This is the floor of a 24 kg wall-hung inverter, 3,000 a year, indoors. From the centre line (x), battery end (y) and wall (z), it hangs on M6 screws with 10 mm heads at x ±138.5, y 97/421; its top face, at z 19 from y 0 to 518, carries boards 8.5 mm above it on M4 screws at x -118/39, y 51/132/213; x 53/117, y 30/181/284; x -112/-54, y 228/286; x -24/36, y 228/268; panels and a strap on M4 at x ±112, y 8.5/504 and x ±110, y 305; and M5 earth lugs at (±108, 462) and (-39, 232). A transformer on M5 screws at x ±81, y 301/463 pulls 490 N along the wall, 58.5 mm above the face, and a 256 mm wide cover drops 1 mm side tabs, 29 long and 6 deep, past it at y 65/230/340/455.

The floor must stand off the wall and the screws must lie outside the cover, so one sheet folded to a hat section does both jobs. I choose 1.5 mm DC01, punched, folded four times and powder coated. The folded sides stiffen the floor against the transformer's pull, 490 × 0.0585 = 29 N m.

The sides stand 256.4 mm apart inside, so the cover's tabs drop in with 0.2 mm each side. Their slots are cut through the upper bends, 31 mm long for 29 mm tabs.

Each flange, out to 294 mm overall, has two 30 × 6.5 mm slots with an 11 mm eye in the middle. The unit can therefore hang with either end up. A 5.5 mm hole lies 24 mm to each side of every eye for fixed screws.

The floor's holes take pressed-in hardware, so nothing has to be held from behind: twenty of 7.1 mm for standoffs, six of 5.4 for M4 nuts, four of 6.4 for M5 nuts and three of 5 for earth studs.

The model, in CadQuery:

```python
"""Base."""

import cadquery as cq

CASE_W, CASE_L = 256, 518
FLOOR_Z = 19
BASE_T = 1.5
COVER_T = 1.0
SEAM = 0.2
OVER_FLANGES, FLANGE_CORNER = 294, 3
KEYHOLE_X, KEYHOLE_YS = 138.5, (97, 421)  # for M6 wall screws
KEYHOLE_L, KEYHOLE_W, KEYHOLE_EYE = 30, 6.5, 11
WALL_HOLE, WALL_HOLES_APART = 5.5, 48
TAB_YS = (65, 230, 340, 455)
TAB_L = 29
TAB_PLAY = 1
EARTH_STUDS = [(-108, 462), (108, 462), (-39, 232)]  # input, output, the neutral's bond
COVER_SCREW_YS = (8.5, 504)
FLOOR_SCREW_XS = (-112, 112)  # driven from inside, so that the battery end and its fan come off with the unit on the wall
FAN_X = -39.5
POWER_AT = (FAN_X, 132)
POWER_HOLES = (157, 81, 2, 3)
FILTER_AT = (6, 248)
FILTER_HOLES = (60, 40, 2, 2)
SOLAR_AT = (85, 157)
SOLAR_HOLES_APART = 64
SOLAR_HOLE_YS = (30, 181, 284)
TOROID_Y = 382
PLATE_HOLES = (162, 162, 2, 2)
CHOKE_AT = (-83, 257)
CHOKE_HOLES = (58, 58, 2, 2)
ARCH_Y = 305
ARCH_SCREW_X = 110
CLINCH = {4: (5.4, 7.9), 5: (6.4, 8.7)}  # shank, body
STANDOFF_D = {3: 4.2, 4: 7.1}


def grid(centre, pitch_x, pitch_y, count_x, count_y):
    """The points of a rectangular pattern about its centre."""
    return [(centre[0] + (i - (count_x - 1) / 2) * pitch_x, centre[1] + (j - (count_y - 1) / 2) * pitch_y) for i in range(count_x) for j in range(count_y)]


FLOOR_SCREWS = [(x, y) for y in COVER_SCREW_YS for x in FLOOR_SCREW_XS]
PLATE_SCREWS = grid((0, TOROID_Y), *PLATE_HOLES)
ARCH_SCREWS = grid((0, ARCH_Y), 2 * ARCH_SCREW_X, 0, 2, 1)
SOLAR_SCREWS = [screw for y in SOLAR_HOLE_YS for screw in grid((SOLAR_AT[0], y), SOLAR_HOLES_APART, 0, 2, 1)]
DECK_SCREWS = grid(POWER_AT, *POWER_HOLES) + SOLAR_SCREWS + grid(CHOKE_AT, *CHOKE_HOLES) + grid(FILTER_AT, *FILTER_HOLES)


def symmetric(half):
    """A run of points and its mirror image about x = 0, from left to right."""
    return [(-x, z) for x, z in reversed(half)] + half


def bends(body, heights):
    """The body's long edges at the webs, at the given heights."""
    return body.edges("|Y").filter(lambda e: abs(e.Center().x) < KEYHOLE_X and any(abs(e.Center().z - z) < 0.01 for z in heights))


WEB_X = CASE_W / 2 + SEAM  # inside face
UPPER_LINE = symmetric([(WEB_X + BASE_T, FLOOR_Z), (WEB_X + BASE_T, BASE_T), (OVER_FLANGES / 2, BASE_T)])
LOWER_LINE = symmetric([(WEB_X, FLOOR_Z - BASE_T), (WEB_X, 0), (OVER_FLANGES / 2, 0)])
INSIDE_X = CASE_W / 2 - COVER_T
TAB_SLOT_X, TAB_SLOT_Z = INSIDE_X - 0.5, FLOOR_Z - 2 * BASE_T - SEAM  # the slots take in the whole bend
BASE_HOLES = [(CLINCH[4][0], FLOOR_SCREWS + ARCH_SCREWS), (STANDOFF_D[4], DECK_SCREWS), (CLINCH[5][0], PLATE_SCREWS), (5, EARTH_STUDS)]

base = cq.Workplane("XZ").polyline(UPPER_LINE + LOWER_LINE[::-1]).close().extrude(-CASE_L)
base = bends(base, (BASE_T, FLOOR_Z - BASE_T)).fillet(BASE_T)  # inside of the bends
base = bends(base, (0, FLOOR_Z)).fillet(2 * BASE_T)  # outside of the bends
base = base.edges("|Z and (<X or >X)").fillet(FLANGE_CORNER)

keyholes = [(side * KEYHOLE_X, y) for side in (-1, 1) for y in KEYHOLE_YS]
wall_holes = [(x, y + side * WALL_HOLES_APART / 2) for x, y in keyholes for side in (-1, 1)]
base = base.cut(cq.Workplane("XY").pushPoints(keyholes).slot2D(KEYHOLE_L, KEYHOLE_W, 90).extrude(FLOOR_Z))
for d, points in [(KEYHOLE_EYE, keyholes), (WALL_HOLE, wall_holes)] + BASE_HOLES:
    base = base.cut(cq.Workplane("XY").pushPoints(points).circle(d / 2).extrude(FLOOR_Z))

# slots for the cover's tabs
tab_slots = (
    cq.Workplane("XY", origin=(0, 0, TAB_SLOT_Z))
    .pushPoints([(side * (TAB_SLOT_X + 2 * BASE_T), y) for side in (-1, 1) for y in TAB_YS])
    .rect(4 * BASE_T, TAB_L + 2 * TAB_PLAY)
    .extrude(FLOOR_Z - TAB_SLOT_Z)
)
base = base.cut(tab_slots)

result = base
```
